When a robot's elbow overruns its range at full speed, something has to take about 100 J in roughly 9 mm of travel without throwing the forearm back. One such stop lies at each end of the range, across the joint, and the forearm's housing strikes it square from above. Its seat is a shallow cast trough, 41.6 mm long and 7.4 mm wide at the bottom, with two M4 threads 24 mm apart. The seat can be reached with a driver only from the striking side. After a crash the stop is thrown away, and a new one is fitted with nothing else removed. It lives outside the seals, in coolant and grit. We'd make 800 a year.

Taking the energy without rebound calls for metal that yields. A tube flattened across its axis does this over a long stroke, though its force about doubles on the way. I use annealed 304 tube, 20 mm in diameter with a 2.5 mm wall, sawn to 40 mm. By 8 mm of crush I estimate 3.1 J per millimetre of length. Less 14% for the holes, that is 40 × 0.86 × 3.1 = 107 J. The margin is thin, so it has to be proved in a crash test.

The screws only keep the tube in place. Each passes through an 8 mm hole in the upper wall and clamps the lower wall on a flat spot face, through a 4.5 mm hole. This leaves 2.2 mm under the head. The ends stay open, so the tube drains and can flatten freely. It is tumbled and painted.

CAD program (build123d, mm):

```python
"""Elbow buffer."""

from collections import namedtuple
from math import cos, radians, sin, tan
from build123d import *

Thread = namedtuple("Thread", "pitch core clear head button socket")
METRIC = {3: Thread(0.5, 2.5, 3.4, 5.5, 5.7, 2.5), 4: Thread(0.7, 3.3, 4.5, 7, 7.6, 3), 5: Thread(0.8, 4.2, 5.5, 8.5, 9.5, 4),
          6: Thread(1, 5, 6.6, 10, 10.5, 5), 8: Thread(1.25, 6.8, 9, 13, 14, 6), 12: Thread(1, 11, 13.5, 18, 21, 10)}  # M12 is the fine thread
BUFFER_D = 20
BUFFER_WALL = 2.5
ELBOW_BUFFER_L = 40
BUFFER_PITCH, BUFFER_GRIP, BUFFER_ACCESS = 0.6, 2.2, 8  # the screws lie inside the tube, that share of its length apart


class Seat(namedtuple("Seat", "plane side")):
    """A drawing plane, and the side from which a tool or a part comes to it."""

    @property
    def way(self):
        return self.plane.z_dir * self.side

    @property
    def back(self):
        return Seat(self.plane, -self.side)

    def raised(self, by):
        return Seat(self.plane.offset(by * self.side), self.side)

    def at(self, point=(0, 0), turn=0):
        """The frame of a part that stands at that point with its z toward the tool."""
        return Plane(self.plane.from_local_coords((*point, 0)), self.plane.x_dir * cos(radians(turn)) + self.plane.y_dir * sin(radians(turn)), self.way)


def top(z):
    return Seat(Plane.XY.offset(z), 1)


def front(x):
    """Drawn in Y and Z."""
    return Seat(Plane.YZ.offset(x), 1)


def disc(d, centre=(0, 0)):
    return Face(Wire.make_circle(d / 2, Plane((*centre, 0))))


def prism(seat, face, length, taper=0):
    """A sketch drawn out from a seat; a taper narrows it on the way."""
    length *= seat.side
    if not taper:
        return Solid.extrude(seat.plane * face, seat.plane.z_dir * length)
    upright = Solid.extrude_taper(face if face.normal_at().Z > 0 else -face, (0, 0, abs(length)), taper)
    return (upright if length > 0 else upright.mirror(Plane.XY)).transform_shape(seat.plane.reverse_transform)


def turned(profile, plane=Plane.XY):
    """A profile of (diameter, height) corners, revolved about the plane's normal."""
    face = Face(Wire.make_polygon([(d / 2, 0, z) for d, z in profile]))
    return Solid.revolve(face, 360, Axis.Z).transform_shape(plane.reverse_transform)


def stepped(seat, centre, *rows):
    """A solid of revolution on a seat, through (diameter, height) corners."""
    return turned([(0, rows[0][1]), *rows, (0, rows[-1][1])], seat.at(centre))


Cut = namedtuple("Cut", "kind seat solids sizes")
REACH = 70  # a cut clears so much above its floor


def pocket(seat, *outlines, height=REACH):
    """Clears the outlines down to the seat."""
    return Cut("pocket", seat, [prism(seat, face, height) for face in outlines], dict(outlines=outlines, height=height))


def point_of(d):
    return d / 2 / tan(radians(70))


def drilled(seat, points, d, depth):
    return Cut("drill", seat, [stepped(seat, p, (d, 0), (d, -depth), (0.01, -depth - point_of(d))) for p in points], dict(points=points, d=d, depth=depth))


def machine(cuts):
    for cut in cuts:
        add(cut.solids, mode=Mode.SUBTRACT)


def buffer_holes(length):
    return [(side * BUFFER_PITCH * length / 2, 0) for side in (-1, 1)]


def milled(seat, outline, thickness, cuts):
    with BuildPart() as part:
        add(prism(seat, outline, thickness))
        machine(cuts)
    return part.part


def buffer_cuts(length):
    """Each screw goes in through the upper wall, and bears on a spot face in the lower one."""
    seat, holes = top(BUFFER_GRIP), buffer_holes(length)
    return [pocket(seat, *[disc(BUFFER_ACCESS, p) for p in holes], height=BUFFER_D - BUFFER_GRIP), drilled(seat, holes, METRIC[4].clear, BUFFER_GRIP + 0.5)]


def buffer_blank(length):
    """A tube along X, lying on z = 0."""
    centre = (0, BUFFER_D / 2)
    return front(-length / 2), (disc(BUFFER_D, centre) - disc(BUFFER_D - 2 * BUFFER_WALL, centre)).face(), length


result = milled(*buffer_blank(ELBOW_BUFFER_L), buffer_cuts(ELBOW_BUFFER_L))
```
